Inside an engine silencer, exhaust gas must cross a closed middle chamber from the inlet chamber to the outlet chamber. On its way the middle chamber should damp the pulses.

- Datum: middle of the part, on the silencer's axis.
- Two 3 mm baffle plates, 340 mm apart, carry the part at about 170 mm either side of the middle. Their holes are cut to suit.
- Silencer shell: 446 mm inside.
- Outlet stack: enters the outlet chamber from above, and starts 366 mm from the middle.
- Gas: about 0.8 m3/s at 500 degrees C, pulsing; wet with condensate after each stop.
- The exhaust pipe before the silencer is 127 x 4 mm mild steel tube. The gas shouldn't be throttled below its bore.
- Quantity: 150 a year.

The gas already runs in 127 x 4 mm tube, so the same stock carries it through the silencer without a narrower place. The bore of 119 mm gives 0.8 / 0.0111 = 72 m/s.

The piece is sawn to 520 mm. It is welded into both baffles and stands out by nearly 90 mm at each end, and it keeps 106 mm clear of the outlet stack.

Thirty holes of 16 mm, five rows of six, open the tube to the middle chamber. Together they have 6,030 mm2, about half the bore. Pulses can work against the chamber's volume while the main flow goes straight on. The rows end about 40 mm short of the baffles, so the welds have whole metal.

Mild steel will rust in the condensate. The 4 mm wall gives it time, but this is the part of the silencer to inspect. The damping has to be measured.

The model, in FreeCAD:

```python
"""Transfer tube."""

from math import cos, radians, sin

import FreeCAD as App
import Part
from FreeCAD import Vector

Y = Vector(0, 1, 0)
EXHAUST_D = 127
EXHAUST_WALL = 4
TRANSFER_L = 520
TRANSFER_HOLE = 16


def spaced(pitch, count, middle=0):
    return [middle + pitch * (k - (count - 1) / 2) for k in range(count)]


def hole(y, angle):
    """A drill through the wall, square to the tube's axis."""
    way = Vector(sin(radians(angle)), 0, cos(radians(angle)))
    start = way * (EXHAUST_D / 2 - 2 * EXHAUST_WALL) + Y * y
    return Part.makeCylinder(TRANSFER_HOLE / 2, 4 * EXHAUST_WALL, start, way)


TRANSFER_HOLES = [hole(y, 60 * k) for y in spaced(60, 5) for k in range(6)]

end = Vector(0, -TRANSFER_L / 2, 0)
transfer = Part.makeCylinder(EXHAUST_D / 2, TRANSFER_L, end, Y)
transfer = transfer.cut(Part.makeCylinder(EXHAUST_D / 2 - EXHAUST_WALL, TRANSFER_L, end, Y))
transfer = transfer.cut(TRANSFER_HOLES)

result = transfer
Part.show(result)
```
